- Four a year, one for each half of a drone's tailplane, used in air and salt water.
- Job: spread the pull of two screws over the root of a thin plate.
- Datum: elevator hinge line and boom axis.
- The plate is 1.8 mm thick: a 1.6 mm aluminium frame with 0.1 mm film on each face. Its root edge lies 20 mm from the axis and runs from 95 to 1.2 mm ahead of the hinge.
- Two M3 screws, 74 and 38 mm ahead of the hinge and 27 mm from the axis, pass down through this part and the plate into supports below.
- Load: 21 N up on the plate, 150 mm from the axis.
- The elevator swings 35° each way behind the hinge; keep clear of it.
- The plate's lightening windows start 39.5 mm from the axis.

The plate pries on its screws. Half of 21 N x 130 mm, over the 7 mm from the screw to the root edge, is about 195 N at each. Under a bare screw head that pull would sit on a small patch of thin plate.

A flat strip along the root shares it. I make it 86 mm long, from 90 to 4 mm ahead of the hinge, so it reaches nearly the whole root and stays off the elevator. It is 14 mm wide, from the root edge to 34 mm out, where the plate is still solid.

It is cut by laser from 1.6 mm 7075-T6, a strong sheet that adds real stiffness at this thickness, and left bare, so it must be rinsed after salt water. Two 3.4 mm holes pass the screws, and 3 mm corners leave no sharp point on the film. The laser's edges are still sharp, so the outline and the holes must be deburred on both faces.

The model, in build123d:

```python
"""Root strip. X runs aft from the elevator hinge line, Y = 0 is the screw line, 27 mm from the boom axis, and Z = 0 is the face that lies on the plate."""

from build123d import *

CLEAR = {2: 2.2, 3: 3.4, 4: 4.5}
PLATE = 1.6
CORNER_R = 3
COLLAR_STATIONS = (993, 1029)
ELEVATOR_AT = 1067
ROOT_STRIP = (-90, -4, 14)  # from, to and width: it spreads the screws' pull over the plate's root

front, rear, width = ROOT_STRIP
with BuildPart() as doubler:
    with BuildSketch():
        with Locations(((front + rear) / 2, 0)):
            RectangleRounded(rear - front, width, CORNER_R)
        with Locations(*[(station - ELEVATOR_AT, 0) for station in COLLAR_STATIONS]):
            Circle(CLEAR[3] / 2, mode=Mode.SUBTRACT)
    extrude(amount=PLATE)

result = doubler.part
```
